Our drone's payload hangs from a hand-turned threaded ring. To stop the ring shaking loose, a bought spring ball plunger clicks into flutes round its rim. Please design the piece that holds the plunger.

Take the coupling's upright axis and the underside of the payload plate as datums. The ring is 59 mm across. The plunger is M6, 15 mm long, and must point at the axis from behind, 17 mm below the plate, with its nose 0.25 mm from the ring. It is set with a hexagon key from the rear.

The plate is 3 mm thick. On its centreline, 42.5 mm behind the axis, it has a slot 10.3 mm wide and 4.3 mm long fore and aft. It also has two 3.4 mm holes, 35 mm behind the axis and 3.5 mm either side.

The ball pushes back with up to 26 N, and sideways at every click. The payload's body starts 28 mm below the plate. Outdoor use; 100 needed a year.

Clicks push the plunger sideways. If the block ever slips, a solid edge should catch it and not the screws' threads, so it is located by shape and only held by screws. I mill it from 6061 aluminium.

On top is a tongue, 10.2 × 4.2 mm, that fits the plate's slot with 0.1 mm of play. M3 screws have 0.4 mm in their holes, so in a straight slide even a tongue with 0.3 mm of play would touch first. But the ball pushes sideways 13 mm ahead of the tongue, which turns a slipping block: about the tongue, the screws touch after 1.4°, while a 10 × 4 mm tongue would stop the turn only at 2.9°. With 0.1 mm of play the tongue stops the turn at 1°, ahead of the screws. It is 2.5 mm high, so it stays below the top of the 3 mm plate, and its chamfered edge finds the slot easily.

The body is 16 mm wide, 15 mm long and 23 mm deep. Its front stands 1 mm clear of the ring, and 5 mm remain above the payload. An M6 thread runs right through, 17 mm down, so the plunger is adjusted from behind and held along nearly its whole length.

Two M3 threads, 8 mm deep, enter from above. Their drilled ends stop 4.5 mm above the plunger's hole. The ball's push tips the block about its rear top edge, 10.5 mm behind the screws: 26 × 17 / 10.5 = 42 N, or 21 N each.

The part in build123d (millimetres):

```python
"""Detent block. Its origin lies in the face that seats under the payload plate, 38 mm behind the coupling's axis; y points to the rear."""

from build123d import *

DETENT_D = 6
DETENT_DROP = 17
DETENT_BLOCK = (16, 15, 23)
DETENT_SCREW = (3.5, -3)
DETENT_TONGUE = (10.2, 4.2)  # 0.1 mm of play in the plate's slot, so that it stops a turning block before the screws do
DETENT_TONGUE_H = 2.5
DETENT_TONGUE_Y = 4.5
DETENT_LEAD = 0.5
PITCH = {2: 0.4, 2.5: 0.45, 3: 0.5, 4: 0.7, 5: 0.8, 6: 1}
ON_Z = (Align.CENTER, Align.CENTER, Align.MIN)
Y = Vector(0, 1, 0)
Z = Vector(0, 0, 1)


def both(points):
    """The points and their mirror images across the middle."""
    return [(s * x, y) for x, y in points for s in (1, -1)]


def hole(d, at, way, depth, lead=0):
    """A hole from at along way in the part being built, with a chamfer at its mouth."""
    with Locations(Plane(at, z_dir=way)):
        Cylinder(d / 2, depth, align=ON_Z, mode=Mode.SUBTRACT)
        if lead:
            Cone(d / 2 + lead, d / 2, lead, align=ON_Z, mode=Mode.SUBTRACT)


def blind_thread(d, at, way, depth):
    """A tapped hole whose core runs three pitches deeper."""
    hole(d, at, way, depth)
    hole(d - PITCH[d], at, way, depth + 3 * PITCH[d])


w, length, h = DETENT_BLOCK
with BuildPart() as block:
    with BuildSketch():
        RectangleRounded(w, length, 3)
    extrude(amount=-h)
    with BuildSketch(), Locations((0, DETENT_TONGUE_Y)):
        SlotOverall(*DETENT_TONGUE)
    extrude(amount=DETENT_TONGUE_H)
    chamfer(block.edges().group_by(Axis.Z)[-1], DETENT_LEAD)
    for x, y in both([DETENT_SCREW]):
        blind_thread(3, (x, y, 0), -Z, 8)
    hole(DETENT_D, (0, length / 2, -DETENT_DROP), -Y, length)

result = block.part
```
